A dryer timer is set by a knob on this part, which turns the cam and also holds the spring side of a slip clutch. Make 300,000 a year. Heights in mm from the mounting plate's outer face, positive toward the knob.

- Knob: bore 6.35, 5.5 across the flat; the part ends at +18.
- Bush: bore 6.6, from −1.6 to +2.9. Its lower face limits upward movement to 0.5.
- Cam: D-shaped socket, 6.5 diameter and 5.65 across the flat, from −4.4 down to its floor at −12.3. The flat is in line with the knob's. A 2.5 mm screw enters from below and reaches 8 mm in.
- Clutch washers: 20 inside, 28 outside, stacked from −5.4 to −3.9. They must be centred, and press upward with 30 N.
- Gear wheel under the washers: inside 20.4 its face is sunk to −5.9, and its hub, 13 across, rises to −4.4.
- Loads: 50 N downward, and 50 N sideways at +15.5.
- Flame class V-0; no side-moving mould parts.

Knob seat, clutch face and cam key can be one moulding, in glass-filled nylon PA6-GF30 V0. The worst load is the side pull, 12.6 mm above the bush. At the start of the flat it gives 50 x 12.6 / 20 = 31 MPa, which the material carries.

A flange 28 mm across and 1.8 mm thick backs the clutch washers, and its upper face meets the bush to limit the end play. A thin ring under the flange, 19.85 mm across, centres the washers.

The mould parts at the top of the flange. Flats above and below run along the pull, and the knob seat tapers by half a degree. A pin from each end cores the shaft, which avoids a thick solid centre; the lower hole is also the pilot for the cam's screw. The tip narrows to 4.8 mm to lead the knob on.

CAD program (CadQuery, mm):

```python
"""Shaft, along Z with the knob's end up. The mounting plate's outer face is at z = 31.3."""

import cadquery as cq
from math import radians, tan

CASE_H = 30.5
PIN_DRAFT = 0.5
PILOT_D = 2.1
PLAY, END_PLAY, KEY_PLAY = 0.2, 0.5, 0.15  # ring's reach past the washers, flange's gap to the bush, and ring's play inside the washers
PLATE_T = 0.8
PLATE_TOP = CASE_H + PLATE_T
BUSH_H = 2.9
BUSH_FLANGE_T = 0.8
SHAFT_D = 6.35
SHAFT_FLAT = 5.5
SHAFT_OUT = 18
TIP_D = 4.8
TIP_L = 2.5
TIP_HOLE_D = 1.5
SHAFT_FOOT, SHAFT_CORE_L, FLANGE_T = 19, 22, 1.8
FLANGE_Z = CASE_H - BUSH_FLANGE_T - END_PLAY - FLANGE_T
WAVE_OD = 28
WAVE_H = 1.1
SHIM_ID = 20
SHIM_T = 0.2
CLUTCH_Z = FLANGE_Z - WAVE_H - 2 * SHIM_T
WEB = 1.5


def rounded(corners):
    """A face from its corners, (x, y) or (x, y, radius)."""
    points = [corner[:2] for corner in corners]
    face = cq.Sketch().polygon(points + points[:1])
    for corner in corners:
        if len(corner) == 3:
            x, y, radius = corner
            face = face.reset().vertices(cq.selectors.NearestToPointSelector((x, y, 0))).fillet(radius)
    return face.reset()


# Cored from both ends. Its knob seat tapers by the mould's draft
r, top, seat = SHAFT_D / 2, PLATE_TOP + SHAFT_OUT, PLATE_TOP + BUSH_H
slope, flange_top = tan(radians(PIN_DRAFT)), FLANGE_Z + FLANGE_T
ring, ring_end = (SHIM_ID - KEY_PLAY) / 2, CLUTCH_Z - PLAY  # centres the clutch's washers
profile = rounded([
    (PILOT_D / 2 + 0.05, SHAFT_FOOT), (r - slope * (FLANGE_Z - SHAFT_FOOT), SHAFT_FOOT), (r, FLANGE_Z),
    (ring - WEB, FLANGE_Z, 0.5), (ring - WEB, ring_end), (ring, ring_end, 0.3), (ring, FLANGE_Z), (WAVE_OD / 2, FLANGE_Z),
    (WAVE_OD / 2, flange_top), (r, flange_top), (r, seat), (r - slope * (top - TIP_L - seat), top - TIP_L, 4), (TIP_D / 2, top, 0.4),
    (TIP_HOLE_D / 2, top), (TIP_HOLE_D / 2 - 0.05, top - 2 * TIP_L), (0, top - 2 * TIP_L), (0, SHAFT_FOOT + SHAFT_CORE_L),
    (PILOT_D / 2 + 0.05 - slope * SHAFT_CORE_L, SHAFT_FOOT + SHAFT_CORE_L),
])
shaft = cq.Workplane("XZ").placeSketch(profile).revolve(360, (0, 0, 0), (0, 1, 0))

flat = SHAFT_FLAT - r
flats = (
    cq.Workplane("XZ")
    .polyline([(flat, seat), (SHAFT_D, seat), (SHAFT_D, top), (flat - 0.7, top), (flat - slope * (top - TIP_L - seat), top - TIP_L)])
    .close()
    .polyline([(flat, FLANGE_Z), (flat - slope * (FLANGE_Z - SHAFT_FOOT), SHAFT_FOOT), (SHAFT_D, SHAFT_FOOT), (SHAFT_D, FLANGE_Z)])
    .close()  # keys the cam
    .extrude(SHAFT_D / 2 - 0.5, both=True)
)

result = shaft.cut(flats)
```
